To bring a balance's pointer to rest, a conductor fixed to it must move between two 15 mm magnets whose faces are 6 mm apart, centred on the pointer's middle plane 279 mm from the fulcrum and 64 mm below it. The pointer's tip is 5.5 mm wide, its flat top lies 12 mm above the fulcrum and has M2 holes at 264 and 272 mm, and fixed stops meet it from 278 mm outward; it swings 2.5° each way. The floor under the magnets, 89 to 95 mm below the fulcrum, has an 8 mm wide slot for the conductor from 254 to 288 mm, and the bench lies 110 mm below the fulcrum. It must never touch the magnets or add drag at rest; 20,000 a year.

Eddy currents brake in proportion to speed and vanish at rest, so the piece must conduct well, be non-magnetic and be light at the end of a long arm. Aluminium 5052 sheet, 0.91 mm thick, does all three and is stamped and bent in a progressive die.

A flange lies on top of the tip under two M2 screws in 2.2 mm holes. It ends at 275.5 mm, clear of the stops. The sheet then turns down beside the tip and steps back at 45° to the middle plane, so the blade hangs midway between the magnets with (6 − 0.91)/2 = 2.5 mm on each side. All bends have an inside radius of one thickness.

The blade reaches 90.5 mm below the fulcrum. About 280 mm out from the fulcrum, the swing moves it 12 mm up and down from level, so it still lies between the magnets at both ends and stays 7 mm above the bench. On its way down it passes through the floor's slot with (8 − 0.91)/2 = 3.5 mm on each side.

CAD program (CadQuery, mm):

```python
"""Vane."""

from math import radians, tan
import cadquery as cq

POINTER_Z = 7
TIP_W = 5.5
TIP_H = 10
VANE_SCREWS = (264, 272)
VANE_T, VANE_X, VANE_JOG = 0.91, (260.5, 275.5), (-1, 45)
VANE_LEG = [(260.5, -50), (271.5, -52), (263, -87), (277, -90.5), (289, -44), (275.5, -40)]
VANE_Y = TIP_W / 2 + 0.2 + VANE_T * 1.5
TIP_TOP = POINTER_Z + TIP_H / 2


def vane_line():
    """Centre line of the vane's section: flange, web, joggle, blade."""
    top, (z, angle) = TIP_TOP + VANE_T / 2, VANE_JOG
    return [(-TIP_W / 2, top), (VANE_Y, top), (VANE_Y, z), (0, z - VANE_Y / tan(radians(angle))), (0, -10)]


def vane_side(d):
    """The vane's centre line moved out by d, with sharp corners."""
    k = d * tan(radians(VANE_JOG[1] / 2))
    shifts = [(0, d), (d, d), (d, -k), (d, -k), (d, 0)]
    return [(y + dy, z + dz) for (y, z), (dy, dz) in zip(vane_line(), shifts)]


def bend(sheet, corners, r):
    """Round the sheet's edges along X at the given (y, z) corners."""
    return (
        sheet.edges("|X")
        .filter(lambda e: any(abs(e.Center().y - y) + abs(e.Center().z - z) < 0.01 for y, z in corners))
        .fillet(r)
    )


line = vane_line()
outer, inner = vane_side(VANE_T / 2), vane_side(-VANE_T / 2)

sheet = (
    cq.Workplane("YZ", origin=(VANE_X[0], 0, 0))
    .polyline(outer + inner[::-1])
    .close()
    .extrude(VANE_X[1] - VANE_X[0])
)
sheet = bend(sheet, [inner[1], inner[2], outer[3]], VANE_T)
sheet = bend(sheet, [outer[1], outer[2], inner[3]], 2 * VANE_T)

blade = (
    cq.Workplane("XZ")
    .polyline([(VANE_X[0], line[-1][1]), *VANE_LEG, (VANE_X[1], line[-1][1])])
    .close()
    .extrude(VANE_T / 2, both=True)
    .edges("|Y")
    .filter(lambda e: e.Center().z < line[-1][1] - 1)
    .fillet(0.6)
)

screws = (
    cq.Workplane("XY", origin=(0, 0, TIP_TOP))
    .pushPoints([(x, 0) for x in VANE_SCREWS])
    .circle(1.1)
    .extrude(2)
)

result = sheet.union(blade).cut(screws)
```
